This carries a quadcopter's electronics over its power board. Origin at the aircraft's centre, x right, y away from you, z = 0 at the underside.

Four M3 spacers stand below at (±15.25, ±15.25). On top go a 44 x 60 mm controller in the middle, on 1.5 mm foam, and a 35 x 22 mm radio centred at (-43.5, 9). A mast stands at (68, 0). Its foot, 26 mm long in y and 17 mm wide at the middle, is turned 14 degrees anticlockwise from square, seen from above, with two M2 screws on its long axis, 9.8 mm either side of centre, that reach 3 mm in. Live leads run under them and need a tie near (44, 17).

Cover the power board: x ±35 for y ±15, and x ±15 back to y = 60. Keep clear of 5 mm posts at (±29.3, ±43.5) and (±43.5, ±29.3). A hand on the mast gives 1.3 N m. We need 500 a year, and the layout may change.

A layout that may change argues against a mould, so the shelf is printed in PETG, flat on the bed, with every recess opening upward and no supports.

A cross shape passes between the posts: a 44 mm wide wing from x = -62 to 82 and a 50 mm tongue from y = -45 to 62. The nearest post is 1.8 mm away. The thickness is 4 mm. Counting the wing as only 41 x 3.6 mm at the tie hole and marking groove, the mast's 1.3 N m gives about 15 MPa.

The M3 screws have button heads, 1.65 mm high, which sink 1.4 mm into counterbores, below the controller. The mast's screws go into 3 mm inserts that end inside the plate, away from the live leads. If the hand pushes across the foot, each insert sees roughly 75 N, which needs a pull test. A shallow groove along y = 0 is the line for setting the mast.

The model, in build123d:

```python
"""Shelf."""

import math
from build123d import *

M3_CLEAR = 3.2
STACK = 30.5  # the usual 30.5 mm stack pattern
SHELF_T = 4
WING_X, WING_W, TONGUE_Y, TONGUE_W = (-62, 82), 44, (-45, 62), 50
SHELF_COUNTERBORE, SHELF_SINK = 6.4, 1.4
SHELF_LINE = 0.8
LEAD_TIE_X, LEAD_TIE_W = 44, 9  # takes the pull on the main leads, under the shelf
MAST_X, MAST_TURN = 68, 14
FOOT_HOLE_Y = 9.8
INSERT_D, INSERT_L = 3, 3  # M2 heat-set insert: the foot's screws end inside the shelf, away from the main leads
TIE_T = 1


def polar(r, angle, across=0):
    a = math.radians(angle)
    return (r * math.cos(a) - across * math.sin(a), r * math.sin(a) + across * math.cos(a))


def corners(x, y):
    return [(i * x, j * y) for i in (-1, 1) for j in (-1, 1)]


STACK_HOLES = corners(STACK / 2, STACK / 2)
FOOT_HOLES = [(MAST_X + x, y) for x, y in (polar(s * FOOT_HOLE_Y, 90 + MAST_TURN) for s in (-1, 1))]

with BuildPart() as shelf:
    with BuildSketch():
        with Locations((sum(WING_X) / 2, 0)):
            Rectangle(WING_X[1] - WING_X[0], WING_W)
        with Locations((0, sum(TONGUE_Y) / 2)):
            Rectangle(TONGUE_W, TONGUE_Y[1] - TONGUE_Y[0])
    extrude(amount=SHELF_T)
    fillet(shelf.edges().filter_by(Axis.Z), 1)
    with Locations((TONGUE_W / 2, 0, SHELF_T)):  # the line that the mast is set by
        Box(WING_X[1] - TONGUE_W / 2, SHELF_LINE, 0.4, align=(Align.MIN, Align.CENTER, Align.MAX), mode=Mode.SUBTRACT)
    with Locations(*[(x, y, SHELF_T) for x, y in STACK_HOLES]):
        CounterBoreHole(1.7, SHELF_COUNTERBORE / 2, SHELF_SINK)
    with Locations(*[(x, y, SHELF_T) for x, y in FOOT_HOLES]):
        CounterBoreHole(1.2, INSERT_D / 2, INSERT_L)
    with Locations((LEAD_TIE_X, WING_W / 2 - LEAD_TIE_W - TIE_T / 2)):
        Hole(M3_CLEAR / 2)

result = shelf.part
```
